A toy robot needs a clear red light on top of its head. The head is made in two halves that close round this part. Between them they leave a round opening of 21.6 mm and, below it, a groove of 24.0 mm across and 1.2 mm high. Take the groove's lower face as zero: the opening runs from 1.2 up to the head's skin at about 2.8. A flashing bulb lies in the head with its glass 3.9 below zero, and its light should fill the part. Above the skin there is room for 15 mm. The toy weighs up to 250 g and will be dropped on its head from 0.85 m; the part must not come out. Indoor use. We need 100,000 a year.

The light asks for a clear material and the drop for a stout shape. Polystyrene is clear, cheap and easy to tint, but brittle, so I give the dome a 2 mm wall; the drop still has to be tested.

The body is 21.4 mm across, 0.1 clear of the opening all round. A flange of 23.8 × 1 mm sits in the groove and reaches 1.1 mm under the opening's edge on every side, so the dome can't be pulled out and needs no cement. The crown rises 3.8 mm above its rim as a shallow part of a ball, which spreads a blow better than a flat top. The inside follows the outside and is open below, so the bulb lights the whole of it and the core pulls straight out. It is injection moulded, with the gate on the flange, where its mark is hidden.

CAD program (CadQuery, mm):

```python
"""Dome. Its flange is trapped between the head's halves.

z is measured from the floor that the toy stands on; the groove's lower face is at z = 116.7."""

import cadquery as cq

DOME_D, DOME_RIM, DOME_TOP, DOME_WALL = 21.4, 119.5, 123.3, 2
DOME_FLANGE, DOME_FLANGE_Z = (23.8, 1), 116.8

r, foot, rim = DOME_D / 2, DOME_FLANGE_Z, DOME_RIM
ball = (r ** 2 + (DOME_TOP - rim) ** 2) / (2 * (DOME_TOP - rim))
dome = (
    cq.Workplane("XZ")
    .moveTo(r - DOME_WALL, rim - DOME_WALL / 2)
    .lineTo(r - DOME_WALL + 0.05, foot)
    .lineTo(DOME_FLANGE[0] / 2, foot)
    .lineTo(DOME_FLANGE[0] / 2, foot + DOME_FLANGE[1])
    .lineTo(r + 0.03, foot + DOME_FLANGE[1])
    .lineTo(r, rim)
    .radiusArc((0, DOME_TOP), -ball)
    .lineTo(0, DOME_TOP - DOME_WALL)
    .radiusArc((r - DOME_WALL, rim - DOME_WALL / 2), ball - DOME_WALL)
    .close()
    .revolve(360, (0, 0, 0), (0, 1, 0))
)

result = dome
```
